- Fixed plate that hangs a sliding tool rack under a router's gantry. Datum: middle of the gantry bolt pattern, X forward along the travel.
- Above: a flat gantry face with four M10 threads, 85 mm apart in X and 562 mm in Y. The plate must shift at least 15 mm in X. Bolts go in from below with the rack run out, when it covers Y ±220.
- Below: two risers, 74 × 70 mm, centred at X 24, Y ±207.5, each with M6 threads at 60 × 40 mm. The riser at −Y has two 6 mm pins, 8 mm proud, at X −4 and 52.
- Cylinder bracket, 60 mm wide, back face at X 19, Y 0, its upright back edges chamfered 1 mm. Two M6 screws, 30 mm apart and 7.5 mm below the gantry face, enter 11.5 mm backwards. It must come out forwards.
- Loads: 483 N back and 415 N forward, 51 mm below the gantry face; about 105 N m tipping.
- 300 a year.

The plate has to lie flat on the gantry, so nothing may stand above its top. It is milled from 15 mm 6061-T6 and anodised. The riser screws sit in 6.5 mm counterbores, which sink their 6 mm heads.

Slots of 31 × 11 mm let an M10 bolt shift 21 mm. They lie outside Y ±220, where a spanner reaches them. The plate is 580 mm wide, which leaves only 3.5 mm outside each slot.

A notch 62 mm wide, open to the front, takes the bracket with 1 mm each side and lets it out forwards. Its back wall has two M6 threads, 15 mm deep; the thickness leaves 4.5 mm of metal above and below them. The notch's corners have a 2 mm radius for the cutter.

Two blind 6.03 mm holes slide over the riser's pins. The other riser has none, so it can settle to its rail.

The part in build123d (millimetres):

```python
"""Mounting plate. x = 0 lies 94 mm in front of the middle of the gantry bolt pattern; z = 0 is the underside, z = 15 the gantry face."""

from build123d import *

M6 = 6
M6_CLEAR = 6.6
M6_CBORE = 11
CBORE_DEPTH = 6.5
M6_CORE, TAP_DEPTH, CORE_DEPTH = 5, 15, 18
DOWEL_FREE = 6.03
DOWEL_DRILL, REAM_DEPTH, DOWEL_DEPTH = 5.8, 9, 11
EDGE_BREAK = 0.5
BAR_T = 28
SLIDE_T = 12
BED_DEPTH = 2  # the rails are sunk so far into the rack's top
RAIL_SPAN = 415
BLOCK_X = -70
BLOCK_H = 30
RISER_H = 35
RISER_DOWELS = [(-28, 0), (28, 0)]
RISER_HOLES = (60, 40)
MOUNT_X, MOUNT_W, MOUNT_L, MOUNT_T, MOUNT_CORNER = -94, 130, 580, 15, 4
SLOT_L, SLOT_W, SLOT_PITCH = 31, 11, (85, 562)  # for M10 gantry bolts
NOTCH_X, NOTCH_W = -75, 62
NOTCH_R = 2  # the cutter's corner
ROD_HEIGHT = 27  # the air cylinder's rod, over the rack's top
NOTCH_SCREW_PITCH = 30
SLIDE_TOP = BAR_T + SLIDE_T
ROD_Z = SLIDE_TOP + ROD_HEIGHT
BED_Z = SLIDE_TOP - BED_DEPTH
RISER_Z = BED_Z + BLOCK_H
MOUNT_Z = RISER_Z + RISER_H
RAIL_YS = (-RAIL_SPAN / 2, RAIL_SPAN / 2)


def corners(pitch, x=0, y=0):
    """Four places on a rectangle about x, y."""
    return [(x + i * pitch[0] / 2, y + j * pitch[1] / 2) for i, j in ((-1, -1), (1, -1), (1, 1), (-1, 1))]


RISER_SCREWS = [p for y in RAIL_YS for p in corners(RISER_HOLES, BLOCK_X, y)]
MOUNT_DOWELS = [(BLOCK_X + x, RAIL_YS[0] + y) for x, y in RISER_DOWELS]
NOTCH_SCREWS = [(side * NOTCH_SCREW_PITCH / 2, MOUNT_Z + MOUNT_T / 2 - ROD_Z) for side in (-1, 1)]

with BuildPart() as plate:
    with BuildSketch() as outline:
        with Locations((MOUNT_X, 0)):
            Rectangle(MOUNT_W, MOUNT_L)
        chamfer(outline.vertices(), MOUNT_CORNER)
        with Locations((NOTCH_X, 0)):
            RectangleRounded(MOUNT_W, NOTCH_W, NOTCH_R, align=(Align.MIN, Align.CENTER), mode=Mode.SUBTRACT)
        with Locations(*corners(SLOT_PITCH, MOUNT_X)):
            SlotOverall(SLOT_L, SLOT_W, mode=Mode.SUBTRACT)
    extrude(amount=MOUNT_T)
    with Locations(Plane.XY.offset(MOUNT_T)), Locations(*RISER_SCREWS):
        CounterBoreHole(M6_CLEAR / 2, M6_CBORE / 2, CBORE_DEPTH)
    chamfer(plate.faces().sort_by(Axis.Z)[-1].edges(), EDGE_BREAK)
    with Locations(Plane.YZ.offset(NOTCH_X)), Locations(*[(y, MOUNT_T / 2) for y, _ in NOTCH_SCREWS]):
        CounterBoreHole(M6_CORE / 2, M6 / 2, TAP_DEPTH, CORE_DEPTH)
    with Locations(*MOUNT_DOWELS), Locations(Rot(180, 0, 0)):
        CounterBoreHole(DOWEL_DRILL / 2, DOWEL_FREE / 2, REAM_DEPTH, DOWEL_DEPTH)

result = plate.part
```
